This part ties an upright lift cylinder to the two side lugs that carry everything below it on a glass lifter.

Datum: the cylinder's axis, at its lower end face; y points away from the operator. The cylinder offers four M12 threads at x and y = ±55 mm. The lugs' inner faces stand at x = ±83 mm and run from y = −72 to +68 mm, with their top edges level with the end face.

A 96 mm hub swings up from below and stops 22 mm under the end face. A buffer at x = 0, y = 45 mm must catch it; it has an M8 stud 12 mm long, and needs at least 5 mm of that height. Nothing else may stand in the hub's way.

Worst load: 4.4 kN downward together with 700 N m about x, with the pane upright. Workshop air, 300 a year.

The lugs and the cylinder's bolt square nearly draw this part: a flat plate, 166 mm wide to fill the gap between the lugs and 144 mm long. I cut it by laser from S355, because it is welded along both sides and needs no other shape.

Thickness is 15 mm. That leaves 7 mm for the buffer, and gives its 12 mm stud a full thread without reaching the cylinder.

The hub passes close below, so the M12 screws are countersunk flush from underneath. The sinks are 27 mm wide and leave 8 mm of straight hole.

The worst screw pulls 700 / (2 × 0.11) + 4,400 / 4 = 4.3 kN, 28 mm from the lug. Half the plate's length carries it: 120 N m / 2.7 cm³ = 44 MPa.

With so much in hand, a window of 64 × 67 mm with 16 mm corners lightens the middle, clear of the screws and the buffer's thread.

CAD program (CadQuery, mm):

```python
"""Backbone plate, drawn upside down: z = 0 is the face against the cylinder, and z points down."""

import cadquery as cq

CLEAR = {4: 4.5, 5: 5.5, 6: 6.6, 8: 9, 10: 11, 12: 13.5}
LIFT_SQUARE = 110
LIFT_BOLT = 12
BODY_HALF = 95
BACKBONE_T = 15
BACKBONE_LEN = 144
LUG_T = 12
BUFFER_Y = 45
LUG_X = BODY_HALF - LUG_T

window = (
    cq.Workplane("XY")
    .center(0, (22 - 45) / 2)
    .rect(64, 22 + 45)
    .extrude(BACKBONE_T)
    .edges("|Z")
    .fillet(16)
)

plate = (
    cq.Workplane("XY")
    .box(2 * LUG_X, BACKBONE_LEN, BACKBONE_T, centered=(True, True, False))
    .cut(window)
    .faces(">Z")
    .workplane(origin=(0, 0, 0))
    .rarray(LIFT_SQUARE, LIFT_SQUARE, 2, 2)
    .cskHole(CLEAR[LIFT_BOLT], 27, 90)
    .faces(">Z")
    .workplane(origin=(0, 0, 0))
    .pushPoints([(0, BUFFER_Y)])
    .hole(8)
)

result = plate
```
